The hub lets a tool changer's carousel turn on a fixed horizontal axle, and joins the wheel that indexes it to the disc that carries the tools.

Measured along the axis from the index wheel's seat:
- Index wheel at 0, held by four M10 screws on a 142 mm circle.
- Carousel disc at 146 mm, held by four M12 screws on a 142 mm circle.
- Axle 60 mm in diameter, with a 72 mm shoulder at 0 and an M60 nut at 146 mm.
- Two sealed 6212 ball bearings, 60 x 110 x 22 mm.
- Weight: thirty tools of 10 kg, centred at about 360 mm, so well beyond the disc.
- Torque: with fifteen neighbouring pockets full and the rest empty, 15 x 98 N x 0.325 m = 478 N m passes from wheel to disc.
- It moves one pocket at a time, about one a second, near coolant mist.
- 40 hubs a year.

The tools overhang the hub, so the distance between the bearings matters most. Set at the two ends, their middles are 124 mm apart, and the tools load the front one with 2.94 kN x 349 / 124 = 8.3 kN. Side by side at the front they would be 22 mm apart, and the load would be 2.94 x 247 / 22 = 33 kN.

Each 110 mm seat is 22 mm deep, so the bearing ends flush with the hub's face. Between the seats the bore is 100 mm, which leaves a 5 mm shoulder behind each outer ring. When the axle's nut presses the inner rings toward each other, these shoulders hold the outer rings apart.

The outside is 175 mm. That puts the 142 mm screw circle in the middle of the wall, with about 10 mm of steel on either side of the M12 threads.

Nothing on the hub centres the wheel or the disc. A spigot would have to fit their 100 mm bores, and the 110 mm bearings couldn't pass through it. The screw holes, 11 and 13.5 mm wide, let the wheel sit 0.5 mm off centre and the disc 0.75 mm, but the wheel's lock has only 0.1 mm of play, and the rollers on the disc's pockets clear their track by only 0.3 mm. The carousel would jam as it turns. So before the screws are tightened, the 100 mm bores of wheel and disc are each clocked true to the bearings, within 0.1 mm on the dial (0.05 mm off centre). The wheel is clocked on the bench, because its screws are out of reach once the hub is on the axle.

Even when both are centred, the same holes let the disc turn against the wheel, by (0.5 + 0.75) x 510 / 71 = 9 mm each way at the pockets, 510 mm from the axis. The fork that tips the lowest pocket would miss it. So on the axle, with the wheel tight and locked, the disc is first turned until its lowest pocket is in line with that fork, and its screws are nipped. Then the wheel is unlocked, and the disc is clocked and tightened. Last, its centring and its line with the fork are both checked again.

It is turned from hollow C45 bar and tapped at both ends. Nothing rubs on it, so it is not hardened.

The part in build123d (millimetres):

```python
"""Carousel hub. Z runs along the axle toward the tools: the index wheel's seat, 0 in the brief, is at z = -160, and the disc's at z = -14."""

import math
from build123d import *

UP = (0, 0, 1)
DOWN = (0, 0, -1)
CUT = Mode.SUBTRACT
HOME = Location()
CLEARANCE = {3: 3.4, 4: 4.5, 5: 5.5, 6: 6.6, 8: 9, 10: 11, 12: 13.5, 16: 17.5, 24: 26}
G1_8, G1_4, G3_8, G1_2 = 9.73, 13.16, 16.66, 20.96  # pipe threads, ISO 228
PITCH = {3: 0.5, 4: 0.7, 5: 0.8, 6: 1, 8: 1.25, 10: 1.5, 12: 1.75, 16: 2, 24: 3, G1_8: 0.907, G1_4: 1.337, G3_8: 1.337, G1_2: 1.814}
CAP_HEAD = {4: (7, 4, 3), 5: (8.5, 5, 4), 6: (10, 6, 5), 8: (13, 8, 6), 10: (16, 10, 8), 12: (18, 12, 10), 16: (24, 16, 14), 24: (36, 24, 19)}
BEARING_6212 = (60, 110, 22)
DISC_ZS = (-14, 6)
HUB_ZS = (-160, -14)
INDEX_FACE = 20


def point(at, p=(0, 0, 0)):
    """A point of the frame at, in the frame that holds it."""
    return tuple(round(v, 10) for v in (at * Pos(*p)).position)


def direction(at, way):
    return tuple(round(a - b, 10) for a, b in zip(point(at, way), point(at)))


def flipped(p):
    return (-p[0], p[1], p[2])


def polar(radius, angle, centre=(0, 0)):
    return (centre[0] + radius * math.cos(math.radians(angle)), centre[1] + radius * math.sin(math.radians(angle)))


def bolt_circle(across, count, z, start=0, centre=(0, 0)):
    return [(*polar(across / 2, start + 360 * k / count, centre), z) for k in range(count)]


def tan(angle):
    return math.tan(math.radians(angle))


def outline(points):
    """A sketch through corners (u, v) or (u, v, radius)."""
    corners = []
    for before, here, after in zip(points[-1:] + points[:-1], points, points[1:] + points[:1]):
        p, r = Vector(here[:2]), here[2] if len(here) > 2 else 0
        a, b = (Vector(before[:2]) - p).normalized(), (Vector(after[:2]) - p).normalized()
        half = math.radians(a.get_angle(b)) / 2
        corners.append([p + a * (r / math.tan(half)), p + (a + b).normalized() * (r / math.sin(half) - r), p + b * (r / math.tan(half))] if r else [p])
    edges = []
    for corner, following in zip(corners, corners[1:] + corners[:1]):
        if len(corner) == 3:
            edges.append(Edge.make_three_point_arc(*corner))
        if (corner[-1] - following[0]).length > 1e-6:
            edges.append(Edge.make_line(corner[-1], following[0]))
    return Face(Wire(edges))


def turned(profile, mode=Mode.ADD):
    """Revolves (radius, z) about Z."""
    add(Solid.revolve(Plane.XZ.location * outline(profile), 360, Axis.Z), mode=mode)


def stepped(start, *steps, bore=0, lead=0, mode=Mode.ADD):
    """A shaft or bore along Z from start, in steps (diameter, up to z), with a lead-in chamfer at each end."""
    profile, z = [], start
    for d, end in steps:
        profile += [(d / 2, z), (d / 2, end)]
        z = end
    if lead:
        first, last = profile[0][0], profile[-1][0]
        profile = [(first - lead, start), (first, start + lead), *profile[1:-1], (last, z - lead), (last - lead, z)]
    turned([(bore / 2, start), *profile, (bore / 2, z)], mode)


def chamfered_steps(start, steps, lead, outward):
    """(radius, z) along steps (diameter, up to z); each edge that stands proud is chamfered, but not the edges of a groove."""
    sizes, profile = [-math.inf, -math.inf, *(outward * d for d, _ in steps), -math.inf, -math.inf], []
    for k, ((d, end), z) in enumerate(zip(steps, [start, *(end for _, end in steps)]), 2):
        beside = [sizes[k + s] if sizes[k + s] > sizes[k] else max(sizes[k + s], sizes[k + 2 * s]) for s in (-1, 1)]
        first, last = (min(lead, round((sizes[k] - other) / 4, 1)) if sizes[k] - other > 1 else 0 for other in beside)
        profile += dict.fromkeys([(d / 2 - outward * first, z), (d / 2, z + first), (d / 2, end - last), (d / 2 - outward * last, end)])
    return profile


def bores(start, *steps, lead=0.5, floor=0):
    """A stepped bore along Z with a lead-in at each mouth. floor: -1 if it is blind at its start, 1 at its end."""
    profile = chamfered_steps(start, steps, lead, -1)
    if floor:
        profile = [(steps[0][0] / 2, start), *profile[2:]] if floor < 0 else [*profile[:-2], (steps[-1][0] / 2, steps[-1][1])]
    turned([(0, start), *profile, (0, steps[-1][1])], CUT)


def core_size(d, pitch):
    """The stock drill for a thread."""
    return round(d - pitch, 1) if d - pitch <= 13 else round(2 * (d - pitch)) / 2


def drill_point(d, depth, angle=140):
    return [(d / 2, depth), (0, depth + d / 2 * tan(90 - angle / 2))]


def tapped_end(d, depth, pitch):
    return [(d / 2, depth), (core_size(d, pitch) / 2, depth), *drill_point(core_size(d, pitch), depth + 2 * pitch)]


def drills(profile, way, spots):
    drill = Solid.revolve(Plane.XZ.location * outline(profile), 360, Axis.Z)
    return [Plane(p, z_dir=way).location * drill for p in spots]


class Screws:
    """A set of like screws. spots lie under the heads, way is where they point, grip is what they clamp, sunk a counterbore's depth."""

    def __init__(self, head, d, length, grip, way, spots, sunk=0):
        self.head, self.d, self.length, self.grip, self.way, self.spots, self.sunk = head, d, length, grip, way, spots, sunk

    def _replace(self, way, spots):
        return Screws(self.head, self.d, self.length, self.grip, way, spots, self.sunk)

    def placed(self, at):
        return self._replace(way=direction(at, self.way), spots=[point(at, p) for p in self.spots])

    def left(self):
        return self._replace(way=flipped(self.way), spots=[flipped(p) for p in self.spots])

    def threads(self, at=HOME):
        """The tapped holes that a bought piece in the frame at has for them."""
        own = self.placed(at.inverse())
        return [thread(False, self.d, PITCH[self.d], *(tuple(Vector(p) + Vector(own.way) * s) for s in (self.grip, self.length + 0.6 * self.d))) for p in own.spots]


def thread(male, d, pitch, start, end):
    """start and end: points, or heights on the Z axis."""
    start, end = (list(p) if isinstance(p, tuple) else [0, 0, p] for p in (start, end))
    return {"male": male, "d": d, "pitch": pitch, "from": start, "to": end}


def screw_holes(at, *sets, clearance=CLEARANCE):
    """Drills the piece that stands in the frame at: clearance within the screws' grip, tapped two pitches past their tips beyond it."""
    tools = []
    for s in sets:
        s = s.placed(at.inverse())
        clear, seat = clearance[s.d] / 2, CAP_HEAD[s.d][0] / 2 + 1
        mouth = [(0, -s.sunk), (seat, -s.sunk), (seat, 0)] if s.sunk else [(0, 0)]
        tools += drills([*mouth, (clear, 0), (clear, s.grip), (s.d / 2, s.grip), *tapped_end(s.d, s.length + 2 * PITCH[s.d], PITCH[s.d])], s.way, s.spots)
    add(tools, mode=CUT)


INDEX_WHEEL_SCREWS = Screws("Cap", 10, 30, INDEX_FACE - 11, UP, bolt_circle(142, 4, HUB_ZS[0] - INDEX_FACE + 11), 11)
DISC_SCREWS = Screws("Cap", 12, 40, 20, DOWN, bolt_circle(142, 4, DISC_ZS[1]))

_, seat, wide = BEARING_6212
with BuildPart() as hub:
    stepped(HUB_ZS[0], (175, HUB_ZS[1]), lead=1)  # its faces are plain: wheel and disc are clocked true to the bearings
    bores(HUB_ZS[0], (seat, HUB_ZS[0] + wide), (100, HUB_ZS[1] - wide), (seat, HUB_ZS[1]), lead=1)
    screw_holes(HOME, INDEX_WHEEL_SCREWS, DISC_SCREWS)

result = hub.part
```
